- Clamps a conductor against the tail of a 100 A contact as its M6 screw is tightened to 3 N m. Sixteen per panel, 32,000 a year.
- Datum: screw axis, at the tail's underside, mm.
- Contact tail: 10 wide, 3 thick.
- Under it, at eight terminals, a stranded 35 mm² cable, about 7.7 across; at the other eight a copper bar 10 x 3.
- On the cable terminals' tails: a 0.8 blade and a 2 thick pressure plate, 10.6 wide, beneath the screw.
- Chamber: 14.3 wide at its narrowest; free from 5.6 behind the axis to 5.4 in front. Its floor lies 12 under the tail at the bars, and is open at the cables.
- Cable mouth: 11 wide, from 0.3 above to 9 below the datum. With no cable in and the screw tight, the cage should block it against a finger.
- Air at 53 °C.

The screw pulls with about 3,000 / (0.2 x 6) = 2,500 N, and the cage has to return all of it round the conductor. A bent strip could open at its seam, so I make a closed box.

The window is 11 x 15 mm. Tail, blade and plate take 5.8 mm of its height, which leaves 9.2 mm for the 7.7 mm cable. 

The floor is 5 mm thick. With the whole force at its middle, between walls 12.5 mm apart, it sees 7,800 N mm, or about 180 MPa. Drawn C45 bears more than twice that. The thick floor also bars more than half of the cable mouth when the cage is drawn up empty. The top is 8 mm thick for eight turns of M6.

Drawn flat of 28 x 14 mm already has the outline. It is sawn into 10.5 mm lengths, and the window is drilled and broached. Zinc plating stops rust.

The part in CadQuery (millimetres):

```python
"""Terminal cage. A rising box lug for 35 mm2, with its window's floor at z = 0. The thick floor bars the way under it. It stays elastic at twice its screw's torque."""

import cadquery as cq

CAGE_WIDTH = 14
CAGE_LENGTH = 10.5
CAGE_R = 0.5
CAGE_WINDOW, CAGE_FLOOR, CAGE_TOP = (11, 15), 5, 23


cage = (
    cq.Workplane("XZ")
    .moveTo(0, (CAGE_TOP - CAGE_FLOOR) / 2)
    .rect(CAGE_WIDTH, CAGE_FLOOR + CAGE_TOP)
    .moveTo(0, CAGE_WINDOW[1] / 2)
    .rect(*CAGE_WINDOW)
    .extrude(CAGE_LENGTH / 2, both=True)
    .edges("|Y")
    .fillet(CAGE_R)
    .faces(">Z")
    .workplane(origin=(0, 0, CAGE_TOP))
    .hole(6, CAGE_TOP - CAGE_WINDOW[1])  # tapped M6
)

result = cage
```
